- Keeps a chain pinion and its key on the end of a drive shaft, outside the hull of a beach tug.
- Datum: the pinion's outer face, on the shaft's axis.
- Pinion: bore 25 mm, with a keyway 8 mm wide that reaches 15.8 mm from the axis. The key's outer edge lies 15.5 mm from the axis.
- Shaft: its end lies 0.5 mm inside the pinion's face and has an M6 thread for a countersunk screw with a 90 degree head.
- The chain comes no closer to the axis than 30 mm.
- The screw clamps with about 4 kN. Chain loads along the shaft are small beside that.
- Turns at 100 rpm in sand and salt spray; the screw's head should not stand out to catch weed.
- 80 a year.

The clamp has to reach the pinion and not the shaft, so the washer must be wider than the 25 mm bore. At 29 mm it overlaps by 2 mm all round. The 4 kN then bears on roughly 150 mm², or 27 MPa. It also covers most of the key's end, and it stays well inside the chain.

It is 5 mm thick. The countersink is 13.4 mm wide and 3.4 mm deep, which buries the screw's head and leaves 1.6 mm of straight hole beneath it. The outer rim has a 1 mm chamfer, so no sharp edge turns in the open.

The shape is round with one central hole, so it is turned and countersunk from S235 bar and parted off. Black zinc protects it.

CAD program (build123d, mm):

```python
"""End washer."""

from build123d import *

BASED = (Align.CENTER, Align.CENTER, Align.MIN)
CLEAR = {3: 3.4, 4: 4.5, 5: 5.5, 6: 6.6, 8: 9, 10: 11, 12: 13.5, 16: 17.5, 20: 20.5}
END_WASHER_D, END_WASHER_T, COUNTERSINK_D = 29, 5, 13.44  # for ISO 10642 M6

with BuildPart() as washer:
    Cylinder(END_WASHER_D / 2, END_WASHER_T, align=BASED)
    chamfer(washer.edges().group_by(Axis.Z)[-1], 1)
    with Locations((0, 0, END_WASHER_T)):
        CounterSinkHole(CLEAR[6] / 2, COUNTERSINK_D / 2, counter_sink_angle=90)

result = washer.part
```
